Small fault currents make too weak an arc to draw gas from a fuse tube's wall, so the 100 A link needs its own close sleeve that gives off gas and confines the arc. The link is a 2 mm silver wire, 45 mm long between two crimped copper barrels, each 7.5 mm in diameter and 18 mm long; a 4 mm tin bead sits at mid-length. The sleeve must stay with the upper barrel and let the lower one pull out freely when the wire parts. Everything is threaded through a tube of 17.5 mm bore. One goes into each of 20,000 fuses a year.

Vulcanised fibre gives off quenching gas when an arc touches it, and paper of it winds easily into a thin tube on a mandrel.

For 10 mm at the top the bore is 7.6 mm, a glue fit on the upper barrel. Below that it opens to 8.5 mm, so the lower barrel hangs with 0.5 mm all round and slides out as the arc lengthens. The wall there is 1 mm.

The length is 90 mm. From the top of the upper barrel, the two barrels and the wire take 81 mm, so the sleeve reaches 9 mm past the lower barrel and the arc starts well inside. At 10.5 mm outside it threads easily through the 17.5 mm tube and leaves a passage for gas around it.

CAD program (OpenSCAD, mm):

```openscad
// Link sleeve. Glued on the upper barrel; the lower one hangs free in it.

$fn = 96;

bond = 0.1;
barrel_d = 7.5;
barrel_grip = 10;
sleeve_bore = 8.5;
sleeve_d = 10.5;
sleeve_l = 90;
eps = 0.01;

difference() {
    cylinder(d = sleeve_d, h = sleeve_l);
    translate([0, 0, -eps])
        cylinder(d = barrel_d + bond, h = sleeve_l + 2 * eps);
    translate([0, 0, -eps])
        cylinder(d = sleeve_bore, h = sleeve_l - barrel_grip + eps);
}
```
